The floor of a grinding machine's wet room has a round opening through which a spindle with a 370 mm flange is lifted out. The opening needs an upstanding edge, so that water on the floor can't run into it. Heights count from the rim of the floor's sump. The floor is 2 mm stainless sheet and slopes, so its top meets the edge anywhere from 0.5 to 15 mm up. The joint must be watertight all round. On top lies a flat ring, 380 mm inside and 430 mm outside, with its underside at 24 mm. It carries a bolted lid and its gasket, a few kilograms in all. Slurry and deionised water stand against the outside. Quantity: 40 a year.

What is needed is a low, tight ring that welds to stainless floor and ring alike, so it is 304. I cut a strip of 2 mm sheet, roll it and weld the seam. The strip is about 1.2 m long (π x 382 mm). Tube of this size would be a special purchase for 40 short rings a year.

The inside is 380 mm, flush with the ring above, and leaves 5 mm all round the spindle's flange. The height is 27 mm, from 3 mm under the sump's rim to 24 mm over it. The lower edge therefore reaches below the floor sheet even at its lowest point, and the weld can run right round. At the floor's highest point 9 mm still stand above it. The lid's few kilograms don't call for more than 2 mm of wall.

The model, in OpenSCAD:

```openscad
// Kerb. z = 0 is its lower edge, 3 mm under the sump's rim.

$fn = 360;

SHEET = 2;
TRAY_HOLE = 380;
KERB_H = 27;
KERB_D = TRAY_HOLE + 2 * SHEET;

eps = 0.01;

diameter = KERB_D;
length = KERB_H;

module pipe() {
    difference() {
        cylinder(d = diameter, h = length);
        translate([0, 0, -eps])
            cylinder(d = diameter - 2 * SHEET, h = length + 2 * eps);
    }
}

pipe();
```
